The lifting head of a tracked mower swings on two bearings. The right-hand one is a large bush held above the chassis wall, and this part holds it. Positions are (x rearward, z up) in mm.

Requirements:
- Hold a bronze bush, 80 outside, with its axis across the machine at (-150, 492). Its collar stands 2 mm proud of this part's inboard face.
- Take an M6 grease nipple, 60° above the rearward horizontal as seen from the bush's axis, and lead its grease to a 4 mm hole in the bush.
- Join the inner face of the chassis wall. That face is flat from x = -125 rearward, and from z = 105 up to 367, where a bend begins.
- Carry 4.5 kN from the bush in any direction in the x-z plane. The journal inside it slides freely along the axis.
- Leave an arm of the head free to swing 15 mm inboard of the wall's face.
- Expect rain, mud and wash-down. 150 are needed a year.

The bush stands 125 mm above the flat of the wall, and its load lies in the wall's own plane. A flat plate laid against the wall takes that on edge, where it is stiffest. I cut it by laser from 10 mm S355 and bore the seat after welding, in line with the head's other hinge.

The 10 mm leaves 5 mm to the swinging arm, and 3 mm at the bush's collar. An eye of 56 mm radius leaves 16 mm of metal round the bush: 4,500 / (2 × 16 × 10) = 14 MPa. The nipple's hole leaves 71 of the 160 mm² on its side, and half the load there makes 2,250 / 71 = 32 MPa, still little for S355. Straight flanks run from the eye to a foot that spans x = -122.5 to 10. At the wall's top the plate is about 176 mm wide, and the bush lies 125 mm above the middle of that section and 72 mm ahead of it. The worst pull has a lever of √(125² + 72²) = 144 mm, so bending is only 4,500 × 144 / (10 × 176² / 6) = 13 MPa.

The rear corner stops at z = 367, where the wall bends away; higher up there is nothing to weld it to. A 76 mm hole where the wall lies behind it saves 0.36 kg.

CAD program (FreeCAD, mm):

```python
"""Side post."""

import math
import FreeCAD as App
import Part
from FreeCAD import Vector

WALL_T = 5
WALL_R = 8
DECK_Z = 380
TUB_FRONT = -125
FLOOR_T = 2.5
POST_T = 10
SIDE_POST_EYE_R, SIDE_POST_LOW, SIDE_POST_REAR, SIDE_POST_WINDOW, SIDE_POST_WINDOW_AT = 56, 240, 10, 76, (-62, 312)
HINGE_NIPPLE_ANGLE = 60
PIVOT = (-150, 492)  # the bush's axis
TRUNNION_BUSH_D = 80


def polar(r, angle, at=(0, 0)):
    return (at[0] + r * math.cos(math.radians(angle)), at[1] + r * math.sin(math.radians(angle)))


def bearing_of(a, b):
    return math.degrees(math.atan2(b[1] - a[1], b[0] - a[0]))


def flat(at, y):
    """A point that is given on the XZ plane, moved to y."""
    return Vector(at[0], y, at[1])


def eye_on(foot, at, r, y):
    """A lug's outline: from the foot's points, which run anticlockwise, up round an eye."""
    go, back = (bearing_of(at, p) + way * math.degrees(math.acos(r / math.dist(at, p))) for p, way in ((foot[-1], 1), (foot[0], -1)))
    crown = [flat(polar(r, go + (back - go) % 360 * share, at), y) for share in (0, 0.5, 1)]
    line = Part.makePolygon([crown[2], *(flat(p, y) for p in foot), crown[0]])
    return Part.Face(Part.Wire([*line.Edges, Part.Arc(*crown).toShape()]))


def bore(at, d):
    """A hole through the post's thickness."""
    return Part.makeCylinder(d / 2, POST_T + 2, flat(at, -POST_T / 2 - 1), Vector(0, 1, 0))


def grease_way(eye_r):
    """The grease nipple's thread and the drilling behind it, both run 1 mm out of the eye."""
    out = flat(polar(1, HINGE_NIPPLE_ANGLE), 0)
    thread = Part.makeCylinder(6 / 2, 9 + 1, flat(polar(eye_r - 9, HINGE_NIPPLE_ANGLE, PIVOT), 0), out)  # M6
    drilling = Part.makeCylinder(5 / 2, eye_r + 1, flat(PIVOT, 0), out)
    return [thread, drilling]


post = eye_on(
    [(TUB_FRONT + FLOOR_T, SIDE_POST_LOW), (SIDE_POST_REAR, SIDE_POST_LOW), (SIDE_POST_REAR, DECK_Z - WALL_T - WALL_R)],
    PIVOT,
    SIDE_POST_EYE_R,
    -POST_T / 2,
).extrude(Vector(0, POST_T, 0))
post = post.cut(bore(PIVOT, TRUNNION_BUSH_D))
post = post.cut(bore(SIDE_POST_WINDOW_AT, SIDE_POST_WINDOW))
for tool in grease_way(SIDE_POST_EYE_R):
    post = post.cut(tool)

result = post.removeSplitter()
Part.show(result)
```
